When a prosthetic finger hooks a bag's handle, this soft part lies between handle and finger and takes about 32 N. It sits on a flat, rounded seat of 13.2 × 15 mm with two holes, 2.5 mm across and 1.3 mm deep, 3.6 mm to each side of the centre. Two openings break the seat along its middle, and over them the pad has neither support nor bond: one 8.6 mm wide reaches 2.55 mm in from the end nearest the knuckle, the other, 4 mm wide, 5.5 mm in from the far end. With the finger fully bent, the edge of the palm lies 3.4 mm from that seat, and a 0.8 mm cord sweeps a band 3 mm wide that reaches 2.5 mm in from the middle of the end nearest the knuckle. Four fingers on each of 200 hands make 800 a year.

Height is settled by the closed finger: 3.1 mm leaves 0.3 mm before the pad touches the palm's edge. Within that the pad is a dome on the full 13.2 × 15 mm seat, so a handle meets no sharp rim.

TPU gives the grip and stands the rubbing, and at 800 a year a small two-part mould pays. Six grooves run across the finger at 2.1 mm pitch, about 0.9 mm wide and 0.45 mm deep. They give edges against a handle that slides along the finger.

The cord would saw into the knuckle end, so a notch 3.6 mm wide and 2.8 mm long clears its band by 0.3 mm. The notch has 2° of draft and rounded inner corners, since the lip on each side hangs 2.5 mm over the seat's opening, is loaded and could tear there.

Two pegs, 2.4 mm across and 1.2 mm high, drop into the seat's holes. They place the pad and take sideways load off the bond.

CAD program (FreeCAD, mm):

```python
"""Proximal pad."""

import math
import FreeCAD as App
import Part
from FreeCAD import Vector

GRIP_L = 15
GRIP_W = 13.2
GRIP_H = 3.1
GRIP_PITCH = 2.1
GRIP_NOTCH_W, GRIP_NOTCH_L, GRIP_NOTCH_R, GRIP_DRAFT = 3.6, 2.8, 0.8, 2  # the tendon's way through its end when the knuckle is bent
PEG, PEG_H = 2.4, 1.2  # keys of the pads
GRIP_PEGS = [(-3.6, 0), (3.6, 0)]


def squarish(degrees, n):
    """A point of the unit superellipse: n = 2 is round, 6 nearly square."""
    c, s = math.cos(math.radians(degrees)), math.sin(math.radians(degrees))
    r = (abs(c) ** n + abs(s) ** n) ** (-1 / n)
    return r * c, r * s


def hoop(points):
    curve = Part.BSplineCurve()
    curve.interpolate(Points=points, PeriodicFlag=True, Parameters=[float(k) for k in range(len(points) + 1)])
    return Part.Wire([curve.toShape()])


def loft(hoops):
    return Part.makeLoft(hoops, True, False, False, 8)


def bead(stations):
    """A rounded ridge through stations (point, outward normal, width, height)."""
    hoops = []
    for k, (at, normal, wide, high) in enumerate(stations):
        along = stations[min(k + 1, len(stations) - 1)][0] - stations[max(k - 1, 0)][0]
        across = normal.cross(along).normalize()
        hoops.append(hoop([at - normal * (high * math.cos(j * math.pi / 4)) + across * (wide / 2 * math.sin(j * math.pi / 4)) for j in range(8)]))
    return loft(hoops)


def grip_hoop(size, z):
    return hoop([Vector(GRIP_W / 2 * size * u, GRIP_L / 2 * size * v, z) for u, v in (squarish(18 * k + 90, 2.8) for k in range(20))])


def pegs(places):
    return [Part.makeCylinder(PEG / 2, PEG_H + 0.2, Vector(x, y, -PEG_H)) for x, y in places]


def surface_point(body, start, direction):
    """Where a ray from inside the body leaves it, and the outward normal there."""
    inside = Part.makeLine(start, start + direction * GRIP_L).common(body)
    at = max((v.Point for v in inside.Vertexes), key=lambda p: p.distanceToPoint(start))
    face = min(body.Faces, key=lambda f: f.distToShape(Part.Vertex(at))[0])
    u, v = face.Surface.parameter(at)
    return at, face.normalAt(u, v)


def grooves(body, places, wide, deep):
    """Round grooves across a pad that lies on z = 0, one at each y."""
    cutters = []
    for y in places:
        stations = []
        for degrees in range(0, 181, 20):
            direction = Vector(math.cos(math.radians(degrees)), 0, 0.55 * math.sin(math.radians(degrees)))
            at, normal = surface_point(body, Vector(0, y, 0.15), direction)
            normal = Vector(normal.x, 0, normal.z).normalize()
            stations.append((at + normal * (deep / 2), normal * -1, 1.06 * wide, 1.5 * deep))
        ends = [(at + Vector(0.1 * math.copysign(1, at.x), 0, -1), *rest) for at, *rest in (stations[0], stations[-1])]
        cutters.append(bead([ends[0], *stations, ends[1]]))
    return cutters


def notch_profile(z):
    """Outline of the notch at height z, open past the end of the pad."""
    grow = z * math.tan(math.radians(GRIP_DRAFT))
    x, r = GRIP_NOTCH_W / 2 + grow, GRIP_NOTCH_R + grow
    low, high = -GRIP_L / 2 - GRIP_NOTCH_L, -GRIP_L / 2 + GRIP_NOTCH_L + grow
    d = r * (1 - math.sqrt(0.5))
    a, b = Vector(-x, low, z), Vector(x, low, z)
    c, e = Vector(x, high - r, z), Vector(x - r, high, z)
    f, g = Vector(-x + r, high, z), Vector(-x, high - r, z)
    return Part.Wire([
        Part.makeLine(a, b),
        Part.makeLine(b, c),
        Part.Arc(c, Vector(x - d, high - d, z), e).toShape(),
        Part.makeLine(e, f),
        Part.Arc(f, Vector(-x + d, high - d, z), g).toShape(),
        Part.makeLine(g, a),
    ])


pad = loft([grip_hoop(size, GRIP_H * z) for size, z in ((1, 0), (0.95, 0.4), (0.82, 0.72), (0.62, 0.92), (0.38, 1))])
for groove in grooves(pad, [GRIP_PITCH * (k - 2.5) for k in range(6)], 0.9, 0.45):
    pad = pad.cut(groove)

# notch for the tendon
pad = pad.cut(Part.makeLoft([notch_profile(0), notch_profile(GRIP_H)], True, True))

for peg in pegs(GRIP_PEGS):
    pad = pad.fuse(peg)

result = pad
Part.show(result)
```
